A 1.9 kg boxing robot stands on one foot when it kicks. Design the plate it stands on.

The datum is the point on the floor below the ankle axis, which runs fore and aft; y points outward.

- The ankle bracket's web lies on the plate, 2 mm thick, with M2 threads at x = ±10, y = -5.5 and 3.5. Its two uprights also stand on the plate, at x = 19.6 to 21.6 on both sides, y = 10 to 24.
- The plate's top is 2 mm above the floor. The ankle motor, 34 mm long in x, dips 1.2 mm below that top at about y = 17 when the foot tilts.
- The other foot starts beyond y = -21.
- The whole weight, 19 N, may rest on any edge.
- Floors are mats and smooth boards; nothing may stick out below.
- 600 a year, two per robot.

The foot should be wide where there is room, which is outward. I make the plate 128 mm long and let it reach 84 mm outward but only 12 mm inward, well clear of the other foot.

It has no folds, so it can be 6061-T6, cut flat by laser from 2 mm sheet. The four holes are countersunk from below and the screw heads sit flush. A well of 36.4 x 11 mm lets the motor dip in, with 1.2 mm at each end. The strips beside it carry the bracket's uprights.

Four windows take out weight. The weakest section crosses the two large ones, where 10 mm is left in the middle and 11 mm at each end. With 19 N on the outer edge, 41 mm away, the bending stress there is about 37 MPa, a small part of what this alloy bears. That leaves a margin for hard landings.

CAD program (CadQuery, mm):

```python
"""Sole."""

import cadquery as cq

T = 2
SUNK = dict(diameter=2.5, cskDiameter=4.5, cskAngle=90)  # for an ISO 10642 M2 head, whose cone locates the plate without play
SERVO_D = 34
SOLE_L, SOLE_IN, SOLE_OUT = 128, 12, 84
SOLE_BOLTS = [(x, y) for x in (-10, 10) for y in (-5.5, 3.5)]
SOLE_WELL = (12, 23)


def pair(x, y):
    return [(-x, y), (x, y)]


def windows(spots, length, width, radius):
    """Rounded rectangular cutters through the plate."""
    return (
        cq.Workplane("XY")
        .pushPoints(spots)
        .rect(length, width)
        .extrude(T)
        .edges("|Z")
        .fillet(radius)
    )


end = SOLE_L / 2 - 3
half = [(end - 10, 3 - SOLE_IN), (end, 1), (end, SOLE_OUT - 8), (end - 5, SOLE_OUT - 3)]

sole = (
    cq.Workplane("XY")
    .polyline(half + [(-x, y) for x, y in reversed(half)])
    .close()
    .offset2D(3)
    .extrude(T)
    .cut(windows(pair(29, 54), 48, 38, 8))  # lightening windows
    .cut(windows(pair(41, 13), 24, 24, 8))
    .cut(windows([(0, sum(SOLE_WELL) / 2)], SERVO_D + 2.4, SOLE_WELL[1] - SOLE_WELL[0], 1))
)

# seen from below, y runs the other way
sole = (
    sole.faces("<Z")
    .workplane(origin=(0, 0, 0))
    .pushPoints([(x, -y) for x, y in SOLE_BOLTS])
    .cskHole(**SUNK)
)

result = sole
```
